This is the cross wall between the battery bay and the payload bay of a 5.25 kg drone. Measure x from the centreline and z up from the chord plane.

- Side walls: inner faces at x ±150.5, 3 mm thick, each with a slot 3.2 × 10.2 mm centred at z −12.
- Above, the skin it supports: inner face at z 45.0, 43.1 and 37.1 for x 0, 75 and 150.
- Below, a hatch rim: z −30.0, −28.5 and −23.2 at the same places.
- In front: a 22 mm tube along x at z 2.8, its rear 1.6 mm ahead of the wall's mid-plane. Two battery-tray ribs end in tabs 3 × 8 mm at x ±70, z 32, and bring 35 N together.
- Behind: a 3 mm deck butts on at z 22 to 25.
- Plugs of 15.6 × 8.2 mm pass at about (100, −17) and (55, 33.5). Cooling air needs 900 mm² under the tube.

Damp air. 150 a year.

The wall is flat and lightly loaded, but it has to fix six neighbours in place. A laser-cut plate does that in one operation, so I use 3 mm plywood, varnished against damp. It fits the side walls' slots and clears the tube by 0.1 mm.

A 10 mm high tab at each end runs through the side wall and ends flush outside. The top edge follows the skin with 0.15 mm for glue; the lower edge stays 0.1 mm off the hatch rim. Slots of 3.2 × 8.2 mm take the rib tabs.

The plug openings are 22 × 10 and 28 × 10 mm, so a plug passes with its leads attached. Three openings of 36 × 10 mm under the tube give about 1,040 mm² for air. They are 14 mm apart and leave more than 5 mm of wood below them. The deck's line at z 22 to 25 stays uncut.

CAD program (build123d, mm):

```python
"""Main bulkhead, drawn flat: x is the brief's x, y is the brief's z, and z points aft from the wall's mid-plane.
A station is a distance aft of the drone's nose face. The XT60 connectors pass through their openings with their leads attached."""

import math
from build123d import *

UPPER, LOWER = 1, -1
RIGHT, LEFT = 1, -1
HANDS = (RIGHT, LEFT)
JOINT_X = 255
APEX = 64.5  # station at which the two leading edges would meet
SWEEP_IN, SWEEP_OUT, SWEEP_X, SWEEP_BLEND = 16, 22.7, 480, 220
TAIL, TAIL_X, TAIL_ANGLE = 596, 152, 44
KINK_X = 323
TRAIL_SWEEP = 5.6
NOSE_R = 30
NOSE_BLEND = 1250
WING_SECTION = {UPPER: (0.14, 0.22, 0.185, 0.115, 0.05), LOWER: (0.14, 0.08, 0.11, 0.145, 0.17)}
BODY_SECTION = {UPPER: (0.265, 0.245, 0.2, 0.19, 0.04), LOWER: (0.265, 0.12, 0.145, 0.21, 0.21)}
BODY_X = 105  # from here the body's section fades into the wing's
WALL = 1
RIM = 0.1  # clearance over the hatch rim
TRAIL_SEAM = 0.12
EDGE = WALL + TRAIL_SEAM
JOINER_S = 234
SLEEVE_D = 22
PLY = 3
GLUE = 0.15
SLOT_PLAY = 0.2
BAY_X = 152
BAY_HALF = BAY_X - PLY / 2
CHUTE_BAY = (110, 403, 486)  # the parachute bay's half width, first and last station
FRONT_S, MAIN_S, REAR_S, TAIL_WALL_S = 118.5, JOINER_S + (SLEEVE_D + PLY) / 2 + 0.1, CHUTE_BAY[1] - PLY / 2, 530
BULKHEAD_TABS = {FRONT_S: (0, 10), MAIN_S: (-12, 10), REAR_S: (0, 18), TAIL_WALL_S: (-4, 6)}  # height and width
LEDGE_T = 2.6
TRAY_RIB_X = 70
TRAY_RIB_TAB = (32, 8)
XT60 = (15.6, 8.2)
POWER_WAY = (100, -17)
MOTOR_PLUG = (TRAY_RIB_X - PLY / 2 - XT60[0] / 2, 212, 33.5)


def tan(degrees):
    return math.tan(math.radians(degrees))


def cos(degrees):
    return math.cos(math.radians(degrees))


def sin(degrees):
    return math.sin(math.radians(degrees))


def ramp(v, blend):
    """max(v, 0) with its corner rounded over +-blend."""
    return max(v, 0) if abs(v) >= blend else (v + blend) ** 2 / (4 * blend)


def fade(v, start, end):
    t = min(max((v - start) / (end - start), 0), 1)
    return t * t * (3 - 2 * t)


def crossing(inside, a, b):
    """The place between a (inside) and b (outside) where the test changes."""
    for _ in range(30):
        a, b = ((a + b) / 2, b) if inside((a + b) / 2) else (a, (a + b) / 2)
    return a


KINK_S = TAIL - tan(TAIL_ANGLE) * (KINK_X - TAIL_X)


def leading(x):
    """Station of the leading edge."""
    return APEX + tan(SWEEP_IN) * (2 * ramp(x, 40) - x) + (tan(SWEEP_OUT) - tan(SWEEP_IN)) * ramp(abs(x) - SWEEP_X, SWEEP_BLEND)


def trailing(x, station=TAIL):
    """Station of the trailing edge. Its corners soften toward the front, so that they leave no crease in the skin."""
    soft = 2 + 0.45 * max(TAIL - station, 0)
    corner = ramp(x - TAIL_X, soft) + ramp(-x - TAIL_X, soft)
    return TAIL - tan(TAIL_ANGLE) * corner + (tan(TAIL_ANGLE) + tan(TRAIL_SWEEP)) * ramp(abs(x) - KINK_X, 10 + 0.6 * ramp(KINK_S - 20 - station, 20))


def squared(x, station, side):
    """The square of the outer skin's height: the wing's section, blended into the nose cylinder."""
    front = leading(x)
    chord = trailing(x, station) - front
    t, body = (station - front) / chord, 1 - fade(abs(x), BODY_X, JOINT_X)
    shape = [w + (b - w) * body for w, b in zip(WING_SECTION[side], BODY_SECTION[side])]
    u = min(max(t, 0), 1)
    fullness = sum(a * math.comb(4, k) * u ** k * (1 - u) ** (4 - k) for k, a in enumerate(shape))
    wing = t * (chord * (1 - u) * fullness) ** 2
    nose = NOSE_R ** 2 - EDGE ** 2 - x * x - 0.1 * ramp(station - 105, 35) ** 2
    return EDGE ** 2 + nose + ramp(wing - nose, NOSE_BLEND * fade(station, 30, 72))


def gradient(x, station, side):
    return ((squared(x + 0.05, station, side) - squared(x - 0.05, station, side)) / 0.1, (squared(x, station + 0.05, side) - squared(x, station - 0.05, side)) / 0.1)


def height(x, station, side, inset=0):
    """Height of the skin over the chord plane, or of the face that lies inset under it."""
    q = squared(x, station, side)
    if inset:
        q = q - inset * math.hypot(2 * math.sqrt(q), *gradient(x, station, side)) + inset ** 2 if q > inset ** 2 else 0
    return math.sqrt(max(q, 0))


def polygon(points, rounded=None):
    """A face through points; rounded gives the radius at some of them."""
    face = Face(Wire.make_polygon([Vector(*p) for p in points]))
    for k, radius in (rounded or {}).items():
        face = face.fillet_2d(radius, [face.vertices().sort_by_distance(Vector(*points[k]))[0]])
    return face if face.normal_at().Z > 0 else -face


def rounded_box(x, y, width, length, radius):
    corners = [(x + i * width / 2, y + j * length / 2) for i, j in ((1, 1), (-1, 1), (-1, -1), (1, -1))]
    return polygon(corners, dict.fromkeys(range(4), radius))


def arcs(points):
    trios = zip(points[::2], points[1::2], points[2::2])
    return [Edge.make_line(a, c) if abs((b - a).cross(c - a).Z) < 0.004 * (c - a).length else Edge.make_three_point_arc(a, b, c) for a, b, c in trios]


def section(line, first, last, above=WALL + GLUE, below=WALL + GLUE, thickness=PLY, count=24, least=1.2):
    """What fits inside the skins along a line (x, station, angle), between two distances along it."""
    x, station, angle = line
    reach = lambda d, side: min(height(x + d * cos(angle) - t * sin(angle), station + d * sin(angle) + t * cos(angle), side, above if side == UPPER else below) for t in (-thickness / 2, thickness / 2))
    fits = lambda d: reach(d, UPPER) > least / 4 and reach(d, LOWER) > least
    middle = max((first + (last - first) * k / 40 for k in range(41)), key=lambda d: reach(d, LOWER))
    first, last = (end if fits(end) else crossing(fits, middle, end) for end in (first, last))
    places = [first + (last - first) * (1 - math.cos(math.pi * k / count)) / 2 for k in range(count + 1)]
    places[1::2] = [(a + b) / 2 for a, b in zip(places[::2], places[2::2])]
    low, high = [Vector(d, -reach(d, LOWER)) for d in places], [Vector(d, reach(d, UPPER)) for d in places[::-1]]
    face = Face(Wire([*arcs(low), Edge.make_line(low[-1], high[0]), *arcs(high), Edge.make_line(high[-1], low[0])]))
    return face if face.normal_at().Z > 0 else -face


def block(x, y, width, length):
    return Pos(x, y) * Face.make_rect(width, length)


def slot(x, y, width, length):
    return block(x, y, width + SLOT_PLAY, length + SLOT_PLAY)


def plate(outline, tabs=(), holes=(), thickness=PLY):
    with BuildPart() as flat:
        with BuildSketch():
            add(outline)
            for tab in tabs:
                add(tab)
            for hole in holes:
                add(hole, mode=Mode.SUBTRACT)
        extrude(amount=thickness / 2, both=True)
    return flat.part


ON_LEDGE = WALL + LEDGE_T + RIM


def bulkhead(station, holes=(), below=WALL + GLUE, above=WALL + GLUE):
    z, width = BULKHEAD_TABS[station]
    return plate(section((0, station, 0), -BAY_HALF, BAY_HALF, above, below, count=40), [block(0, z, 2 * BAY_HALF + 2 * PLY, width)], holes)


ways = [rounded_box(50, MOTOR_PLUG[2], 28, 10, 2), rounded_box(*POWER_WAY, 22, 10, 2), *(rounded_box(x, -18, 36, 10, 4) for x in (-50, 0, 50))]

result = bulkhead(MAIN_S, [*ways, *(slot(hand * TRAY_RIB_X, TRAY_RIB_TAB[0], PLY, TRAY_RIB_TAB[1]) for hand in HANDS)], ON_LEDGE)
```
